Behind the highest point of a mower's cover frame, the right upper member slopes down at 9.5 degrees to the vertical front face of a 30 mm square rear post, which it reaches after 429 mm; in front it meets another 30 mm square member at a bend of 24.1 degrees. From the front upper corner, along the top, it takes M5 panel screws in its outer face at 8, 110, 238 and 366 mm, 8 mm down, M5 screws of a beacon support in its inner face at 28 and 68 mm, 15 mm down, and a cable clip with a 5.7 mm barbed stem for a 2 mm wall in the underside at 130 mm. From 280 mm back a hinged lid passes 2.5 mm from the inner face, a rollover can put 710 N on mid-length, and 500 are needed a year for outdoor work.

I use S235 square tube, 30 × 30 × 2, so that it runs flush into both neighbours. The front is sawn 12.05 degrees off square, half of the bend. The rear is cut 9.5 degrees off square, which makes that end vertical against the post.

The rollover load gives 710 × 0.429 / 4 = 76 N m. On a modulus of 1,865 mm³ that is 41 MPa, so a heavier wall is not needed.

All six screw holes are 7.2 mm with a small countersink for flush M5 rivet nuts. The inner ones stay in the first 68 mm, so nothing stands in the lid's 2.5 mm gap. The first panel hole clears the mitre by only about 2 mm, so that weld has to be kept small there. The clip goes into a 6 mm hole below.

CAD program (FreeCAD, mm):

```python
"""Right rear top rail, drawn level along x; the origin is on the tube's axis, 15 mm below the front upper corner, and +y is the outer side."""

from math import cos, radians, tan

import FreeCAD as App
import Part
from FreeCAD import Vector

NUT_HOLE = 7.2
NUT_SINK = 8.2


def cosd(a): return cos(radians(a))


def tand(a): return tan(radians(a))


TUBE_WALL, TUBE_R = 2, 3
TUBE = 30
FRONT_SLOPE, REAR_SLOPE = 14.6, 9.5
APEX_X, TAIL = 17, 470
SCREW_EDGE = 8
REAR_RAIL_SCREWS = (8, 110, 238, 366)  # the first stands just behind the mitre weld
FLANGE_SCREW_DROP = 15
BRIDGE_S = 48
BRIDGE_SCREWS = (-20, 20)
CLIP_HOLE = 6
REAR_RAIL_CLIP = 130

h = TUBE / 2
apex = (FRONT_SLOPE + REAR_SLOPE) / 2
start = h * tand(apex)
end = (TAIL - TUBE - APEX_X) / cosd(REAR_SLOPE) + h * tand(REAR_SLOPE)


def rounded_bar(size, radius):
    """A square bar along x, overlong at both ends, with its long edges rounded."""
    bar = Part.makeBox(end + 2 * TUBE, size, size, Vector(-TUBE, -size / 2, -size / 2))
    return bar.makeFillet(radius, [e for e in bar.Edges if e.Length > end])


tube = rounded_bar(TUBE, TUBE_R).cut(rounded_bar(TUBE - 2 * TUBE_WALL, TUBE_R - TUBE_WALL))

# Side view between the two bevelled ends
bevels = Part.makePolygon([
    Vector(start + TUBE * tand(apex), -TUBE, -TUBE),
    Vector(end + TUBE * tand(REAR_SLOPE), -TUBE, -TUBE),
    Vector(end - TUBE * tand(REAR_SLOPE), -TUBE, TUBE),
    Vector(start - TUBE * tand(apex), -TUBE, TUBE),
    Vector(start + TUBE * tand(apex), -TUBE, -TUBE),
])
tube = tube.common(Part.Face(bevels).extrude(Vector(0, 2 * TUBE, 0)))

drilled = [
    *((Vector(s, h, h - SCREW_EDGE), Vector(0, -1, 0), NUT_HOLE, True) for s in REAR_RAIL_SCREWS),
    *((Vector(BRIDGE_S + s, -h, h - FLANGE_SCREW_DROP), Vector(0, 1, 0), NUT_HOLE, True) for s in BRIDGE_SCREWS),
    (Vector(REAR_RAIL_CLIP, 0, -h), Vector(0, 0, 1), CLIP_HOLE, False),
]
for place, way, d, sunk in drilled:
    tube = tube.cut(Part.makeCylinder(d / 2, TUBE_WALL + 1, place, way))
    if sunk:
        tube = tube.cut(Part.makeCone(NUT_SINK / 2, d / 2, (NUT_SINK - d) / 2, place, way))

result = tube
Part.show(result)
```
